A rubber track 150 mm wide is driven by this wheel, one on each side of a robot, 60 a year. Measured from the track's mid-plane, the track has two rows of drive lugs, from 22 to 43 mm out on each side, 13 mm high and 50.4 mm apart along the band from middle to middle, each lug 31 mm long that way at its root and 20 mm at its tip; its steel cord lies 5 mm outside the surface that rests on the wheel. One turn must move the track 554 mm. The wheel sits on a hub with a boss of 39.96 mm, against a flange face 10 mm inboard of the mid-plane, and the hub has six M8 screws on a 58 mm circle. Torque is 60 N m in steady work and 150 N m at peak. Grit and water get between track and wheel.

554 mm is eleven lug pitches, so the wheel has eleven teeth and a drum of 166.5 mm, which puts the cord on a 176.5 mm circle. The drum is 40 mm wide and runs between the lug rows with 2 mm to spare each side, which also guides the track.

The teeth are round pins of 14 mm standing 20 mm out of each face. At peak, 150 N m at their 75 mm radius is 2.0 kN. If one tooth takes it all, each end carries 1.0 kN about 11 mm out: 11 N m, or 41 MPa at the root.

That is low enough for 6061, so the pins can be one piece with the drum, with no pressed joints to loosen. I turn the blank with a ring on each face and mill the pins out of the rings. A 14 mm web takes the six screws, and the rim is bored out to 118 mm to save weight. Hard anodising resists the grit. The 40 mm bore is masked for it: a coat of 0.05 mm grows by half its thickness on each side and would narrow the bore by 0.05 mm, and the boss has only 0.04 mm of play.

The model, in CadQuery:

```python
"""Sprocket. Its drum runs between the track's two rows of lugs; its teeth are round pins, in one piece with it.
z runs outboard from the robot's side wall; the track's mid-plane lies at z = 88."""

import cadquery as cq

HULL_W = 424
WALL_X = HULL_W / 2
TRACK_X = 300
SPROCKET_PINS = 11
SPROCKET_W = 40
SPROCKET_RIM = 118
PIN_D = 14
PIN_L = 80
PIN_R = 75
SPROCKET_D = 166.5  # the track's cord lies 5 further out: 11 links of 50.4, 554 mm a turn
HUB_Z = (62, 78, 103)
HUB_BOSS = 40
HUB_PCD = 58
HUB_SCREWS = 6
WEB_T = 14

SPROCKET_Z = TRACK_X - WALL_X

a, b, r, rim, web = SPROCKET_Z - SPROCKET_W / 2, SPROCKET_Z + SPROCKET_W / 2, SPROCKET_D / 2, SPROCKET_RIM / 2, HUB_Z[1]

# The half section (radius, z)
drum = (
    cq.Workplane("XZ")
    .moveTo(HUB_BOSS / 2 + 0.5, web)
    .lineTo(rim - 2, web)
    .tangentArcPoint((rim, web - 2), relative=False)
    .lineTo(rim, a + 1)
    .lineTo(rim + 1, a)
    .lineTo(r - 1, a)
    .lineTo(r, a + 1)
    .lineTo(r, b - 1)
    .lineTo(r - 1, b)
    .lineTo(rim + 1, b)
    .lineTo(rim, b - 1)
    .lineTo(rim, web + WEB_T + 2)
    .tangentArcPoint((rim - 2, web + WEB_T), relative=False)
    .lineTo(HUB_BOSS / 2, web + WEB_T)
    .lineTo(HUB_BOSS / 2, web + 0.5)
    .close()
    .revolve(360, (0, 0, 0), (0, 1, 0))
)

pins = (
    cq.Workplane("XY", origin=(0, 0, SPROCKET_Z))
    .polarArray(PIN_R, 0, 360, SPROCKET_PINS)
    .circle(PIN_D / 2)
    .extrude(PIN_L / 2, both=True)
)

hub_holes = (
    cq.Workplane("XY", origin=(0, 0, b))
    .polarArray(HUB_PCD / 2, 180 / HUB_SCREWS, 360, HUB_SCREWS)
    .circle(4.5)
    .extrude(-SPROCKET_W)
)

result = drum.union(pins).cut(hub_holes)
```
